- Two of these carry a spring cylinder between two iron cheeks, and the cylinder swings on them by about 25° each way.
- Datum: the cheek's outer face. Depths run inward.
- Cheek: 32 mm thick, with a 44 mm bore. Four M8 threads, 15 mm deep, lie on a 62 mm circle in a machined boss 84 mm across.
- Cylinder: a PTFE-lined collar bush of 40 mm bore, from 35 to 51 mm deep. Behind it the space is free to 59 mm, where the cylinder's piston passes.
- Load: the springs pull with 29 kN, shared by both pins, so take 15 kN on each, across the pin.
- The cylinder is lowered between the fixed cheeks first; the pins follow from outside and must come out the same way.
- Dusty hall, slow swinging, no regreasing.
- 600 a year.

The pin has to enter from outside, so it is stepped and flanged: 40 mm for the bush, 44 mm for the cheek, and an 80 mm head, 9 mm thick, with four M8 screws. The screws also stop it turning, so that all the sliding takes place in the bush.

The 40 mm nose is 18 mm long and fills the whole 16 mm bush. Pressure is 15,000 / (40 x 16) = 23 MPa. The load acts 8.4 mm from the step, where the bending stress is 126 N m / 6,280 mm³ = 20 MPa. Strength is ample, and the bush sets the diameter.

The step lies 34.6 mm deep, 0.4 mm short of the bush's collar. It limits the cylinder's side play without clamping it.

I turn the pin in 42CrMo4 and grind both seats, since the liner needs a smooth journal. Both are 0.03 mm under size, so the pin slides in and out by hand once it is unloaded. While the cylinder's rod is connected, the springs pull with 11 kN or more, and a pin driven out then lets the cylinder jump. So, with the robot's arm upright, two M12 screws in the cylinder's back first take the piston's load; then a hoist takes the cylinder's weight, the pin in the rod's eye comes out, and only then these two.

The part in OpenSCAD (millimetres):

```openscad
// Trunnion pin.

$fn = 180;
eps = 0.01;

SLIP = 0.03;
CLEAR = 9;  // M8

TRUNNION_BORE = 44;
TRUNNION_SPAN = 175;
TRUNNION_SCREWS = [for (angle = [45 : 90 : 315]) 31 * [cos(angle), sin(angle)]];
SHELL_BOSS = 138;
TRUNNION_SHOULDER = SHELL_BOSS + 2.4 - TRUNNION_SPAN;  // just off the bush's collar; the cheek's outer face is z = 0
TRUNNION_SEATS = [(40 - SLIP) / 2, (TRUNNION_BORE - SLIP) / 2];
TRUNNION_END = TRUNNION_SHOULDER - 18;
FLANGE_RADIUS = 40;
FLANGE_THICKNESS = 9;

// (radius, level), with the chamfers drawn in
TRUNNION_PIN = [
    [0, TRUNNION_END],
    [TRUNNION_SEATS[0] - 1, TRUNNION_END],
    [TRUNNION_SEATS[0], TRUNNION_END + 1],
    [TRUNNION_SEATS[0], TRUNNION_SHOULDER],
    [TRUNNION_SEATS[1] - 0.5, TRUNNION_SHOULDER],
    [TRUNNION_SEATS[1], TRUNNION_SHOULDER + 0.5],
    [TRUNNION_SEATS[1], 0],
    [FLANGE_RADIUS, 0],
    [FLANGE_RADIUS, FLANGE_THICKNESS - 1],
    [FLANGE_RADIUS - 1, FLANGE_THICKNESS],
    [0, FLANGE_THICKNESS]
];

module trunnion_pin() {
    difference() {
        rotate_extrude()
            polygon(TRUNNION_PIN);
        for (at = TRUNNION_SCREWS)
            translate([at[0], at[1], -eps])
                cylinder(d = CLEAR, h = FLANGE_THICKNESS + 2 * eps);
    }
}

trunnion_pin();
```
